Five busbars stand on edge, packed face to face, in an earthed metal housing at 690 V. We need the support that holds them off the floor along the straight run from the tap to the elbow.

Measure from the tee's crossing, with x toward the elbow and y across. The stack is nominally 24 wide, and the side walls are pressed onto it at y = ±12; nothing else may stop them. At the tap a sponge seal fills the space outward from x = −253. At the elbow the outer wall's face is at x = 412. Supports for the branch and the elbow leg come in from the sides and stop 13.25 from the run's axis.

Live copper must stand 5 above the floor, and its insulation takes 0.75 of that. The support shares the stack's weight, an estimated 230 N, with those two. Insulating packing also stands on it from x = −41.75 to −19. The bars run up to 70 K above the room. One is used per fitting, so 400 a year.

The support has to insulate, stay stiff next to hot bars and follow a straight line, so a plain rectangular strip is enough. It is sawn from GPO-3, a glass-polyester laminate that resists tracking and keeps its shape at these temperatures. At 400 a year a saw needs no tooling.

Thickness follows from the copper's height: 5 − 0.75 = 4.25 mm. That is not a stock thickness, so 5 mm sheet is sanded down to it before it is sawn. The weight hardly matters; even all 230 N on this strip alone would be 230/(664 × 23) = 0.015 MPa.

It is 23 mm wide, 1 mm less than the stack. If the bars come out slightly thin, the walls still close on them and not on the strip. For the same reason it stops 1.25 mm short of the elbow's outer wall.

At the other end it stops where the seal begins, which makes it 663.75 mm long. It passes under the tee's crossing in one piece, and the side supports end 1.75 mm from its edges.

The part in CadQuery (millimetres):

```python
"""Run lower strip. Here x = 0 is its tap end, which lies at x = -253 from the tee's crossing; z = 0 is the floor."""

import cadquery as cq

TAP_LEG = 265
RUN = 400
POLES = ("PE", "L1", "L2", "L3", "N")
LIVE = POLES[1:]
BAR_T, PE_T = 4, 2
EPOXY, TAPE_T, TAPE_LAYERS = 0.25, 0.125, 2  # a seamless coat on each live conductor, and layers of half-lapped tape over it
FILM = EPOXY + TAPE_LAYERS * 2 * TAPE_T
STACK_PITCH = BAR_T + 2 * FILM
STACK = PE_T + len(LIVE) * STACK_PITCH
EDGE = 5  # from the live copper to the covers
STRIP_T, STRIP_W = EDGE - FILM, STACK - 1  # narrower than the thinnest stack, so that the webs press on the bars
UPPER_STRIP_T = 3  # clear of the top cover, which seats on the walls whatever the height of the stack
STRIP_GAP = STRIP_T - UPPER_STRIP_T
SEAL_IN = 12  # its tail follows the strip, and the cover squeezes it to the lower strip's thickness
TAP_INNER = TAP_LEG - SEAL_IN  # where the strips end
length = TAP_INNER + RUN + STACK / 2 - STRIP_GAP
t = STRIP_T

result = cq.Workplane("XY").box(length, STRIP_W, t, centered=(False, True, False))
```
